Three antenna leads leave the electronics cover of a drone that works in blown snow, down to −25 °C. Each exit needs a seal that also keeps the lead off the cover's edge.

- The lead is 3 mm in diameter and runs level, 7 mm above a flat plate. Its plugs are already fitted and connected.
- The cover is 1.5 mm thick and is lowered last. Its slot is open at the bottom, 8 mm wide, with a half-round top centred on the lead.
- The seal must stand in place by itself until the cover comes down.
- The cover must lift off again for service without unplugging the lead.
- 120 a year.

The lead cannot be threaded through, so the seal has to open sideways. A flat profile does that, and a flat profile can be laser-cut from EPDM sheet, which stays elastic in the cold.

The outline follows the slot but is 0.3 mm larger on each side: 8.6 mm wide, with a half-round top, 11.3 mm high in all. A 3 mm hole lies 7 mm above the foot. A slit 0.5 mm wide runs from the hole to the top, and the lead is pressed in through it. The slot then squeezes the width by 0.6 mm, which closes the slit round the lead.

I take 5 mm sheet. That is more than three times the cover's wall, so the wall need not meet the seal exactly, and the foot of 8.6 x 5 mm is large enough to bond to the plate.

The model, in build123d:

```python
"""Cover grommet. Stands on the upper plate with its foot at y = 0. The lead is pressed in through its slit, and the cover's slot squeezes it shut."""

from build123d import *

EXIT_W, EXIT_Z, EXIT_NIP, EXIT_T, GNSS_LEAD = 8, 7, 0.3, 5, 3  # the slot's width and centre, its grommet's nip and thickness, the lead
UP = (Align.CENTER, Align.CENTER, Align.MIN)
CUT = Mode.SUBTRACT
Z = Vector(0, 0, 1)


def both(half):
    return -half, half


def block(x, y, z, mode=Mode.ADD):
    """A box between three pairs of limits."""
    with Locations(tuple((a + b) / 2 for a, b in (x, y, z))):
        Box(*(abs(b - a) for a, b in (x, y, z)), mode=mode)


def boss(d, start, way, length, mode=Mode.ADD):
    with Locations(Plane(start, z_dir=way)):
        Cylinder(d / 2, length, align=UP, mode=mode)


def hole(d, start, way, depth, lead=0.0):
    """A hole from start along way, with a lead-in chamfer if one is given."""
    boss(d, start, way, depth, CUT)
    if lead:
        with Locations(Plane(start, z_dir=way)):
            Cone(d / 2 + lead, d / 2, lead, align=UP, mode=CUT)


half = EXIT_W / 2 + EXIT_NIP
with BuildPart() as grommet:
    block(both(half), (0, EXIT_Z), (0, EXIT_T))
    boss(2 * half, (0, EXIT_Z, 0), Z, EXIT_T)
    hole(GNSS_LEAD, (0, EXIT_Z, 0), Z, EXIT_T)
    block(both(0.25), (EXIT_Z, EXIT_Z + half), (0, EXIT_T), CUT)

result = grommet.part
```
